This piece sits on the end of a stator tooth and carries the head of its needle-wound coil, at 680 V and up to 155 °C. Measured from the stack's end face and the motor's axis, the tooth is 5.2 mm wide with a 1.6 mm hole 34.9 mm out, slot insulation stands 3 mm high along both flanks, the copper lies between 24.15 and 32.6 mm out, and a closing strip slides past at 23.75 to 24.1 mm, starting 3.2 mm either side of the tooth's centre. At one end of the motor it also holds two 1 mm terminal pins with barbed shanks, 34.35 mm out and 3 mm off centre, and a circuit ring 12 mm above the stack; the teeth stand every 30 degrees, the rotor needs everything inside 22.2 mm free, the housing's wall is at 36.5 mm, screened from the pins by an insulating tape whose inside is at 35.9 mm, and 240,000 are used a year.

Heat, voltage and thin walls point to glass-filled PPS, and 240,000 a year to a mould. One shape serves both ends of the stator; at the end without pins the holes stay empty.

The saddle is as wide as the tooth and 4.5 mm high. Its flanks are straight for the first 3 mm, beside the slot insulation, and then round over at R1.5, so the wire isn't bent over an edge. It is cored from below to 1.3 mm walls.

Two cheeks hold the turns, 8 mm high inside and 9.5 mm outside. The inner one is thicker only over its middle 4.2 mm, which keeps the wire off the strip's path. The outer one thickens into a block with 0.99 mm holes that grip the pins, and a 2.2 mm post carries the ring at 12 mm. A tapered peg finds the hole in the tooth.

CAD program (CadQuery, mm):

```python
"""Tooth insulator. It sits on the end of the tooth that lies on X, between the liners' ends, and carries the coil's head between two cheeks."""

import cadquery as cq

DRAFT = 1
TOOTH_W = 5.2
TIP_BACK = 23.4
SLOT_FLOOR = 33
SLOT_R = 0.5
PEG_AT, PEG_HOLE, PEG_L = 34.9, 1.6, 2.5
LINER_T = 0.35
LINER_PROUD = 3
WEDGE_T = 0.35
COIL_GAP = 0.05
COIL_FACES = (TIP_BACK + LINER_T + WEDGE_T + COIL_GAP, SLOT_FLOOR - LINER_T - COIL_GAP)
SADDLE_R, SADDLE_WALL, CHEEK_DRAFT = 1.5, 1.3, 0.5
SADDLE_H = LINER_PROUD + SADDLE_R
INNER_CHEEK, OUTER_CHEEK, TERMINAL_BLOCK = (1.1, 9.4, 8), (1.4, 15.6, 9.5), (2.7, 8.6)  # thick, wide, high
TERMINAL_AT = (34.35, 3)
TERMINAL_SEAT = (0.99, 3)
POST_D, POST_H = 2.2, 12
TERMINALS = [(TERMINAL_AT[0], side * TERMINAL_AT[1]) for side in (-1, 1)]


def level(z):
    return cq.Workplane("XY", origin=(0, 0, z))


def tee(x, thick, wide, block_thick, block_wide):
    """A cheek's outline from x outward, with a thicker middle."""
    half = [
        (x, wide / 2),
        (x + thick, wide / 2),
        (x + thick, block_wide / 2),
        (x + block_thick, block_wide / 2),
    ]
    points = [(px, -py) for px, py in half] + half[::-1]
    return cq.Sketch().polygon(points + points[:1])


inner = TIP_BACK - INNER_CHEEK[0]
saddle = (
    cq.Workplane("XY", origin=(TIP_BACK - 0.5, 0, 0))
    .box(SLOT_FLOOR - TIP_BACK + 1, TOOTH_W, SADDLE_H, centered=(False, True, False))
    .edges("|X")
    .edges(">Z")
    .fillet(SADDLE_R)
)

pocket_start = COIL_FACES[0] + SADDLE_WALL / 2
pocket = (
    cq.Workplane("XY", origin=((pocket_start + SLOT_FLOOR) / 2, 0, 0))
    .placeSketch(
        cq.Sketch()
        .rect(SLOT_FLOOR - pocket_start, TOOTH_W - 2 * SADDLE_WALL)
        .vertices()
        .fillet(SLOT_R)
    )
    .extrude(SADDLE_H - SADDLE_WALL, taper=DRAFT)
)

# The inner cheek's thick middle holds the turns off the wedge's way
inner_cheek = (
    level(0)
    .placeSketch(tee(inner, *INNER_CHEEK[:2], COIL_FACES[0] - inner, TOOTH_W - 2 * SLOT_R))
    .extrude(INNER_CHEEK[2], taper=CHEEK_DRAFT)
)
outer_cheek = (
    level(0)
    .placeSketch(tee(SLOT_FLOOR, *OUTER_CHEEK[:2], *TERMINAL_BLOCK).vertices(">X").fillet(1.2))
    .extrude(OUTER_CHEEK[2], taper=CHEEK_DRAFT)
)

post = cq.Solid.makeCone(
    POST_D / 2,
    POST_D / 2 - 0.1,
    POST_H - OUTER_CHEEK[2],
    pnt=cq.Vector(TERMINAL_AT[0], 0, OUTER_CHEEK[2]),
)
peg = cq.Solid.makeCone(
    PEG_HOLE / 2 - 0.06,
    PEG_HOLE / 2 - 0.16,
    PEG_L,
    pnt=cq.Vector(PEG_AT, 0, 0),
    dir=cq.Vector(0, 0, -1),
)

insulator = (
    saddle.cut(pocket)
    .union(inner_cheek)
    .union(outer_cheek)
    .copyWorkplane(level(OUTER_CHEEK[2]))
    .pushPoints(TERMINALS)
    .hole(TERMINAL_SEAT[0], TERMINAL_SEAT[1])
    .union(cq.Workplane(obj=post))
    .union(cq.Workplane(obj=peg))
)

result = insulator
```
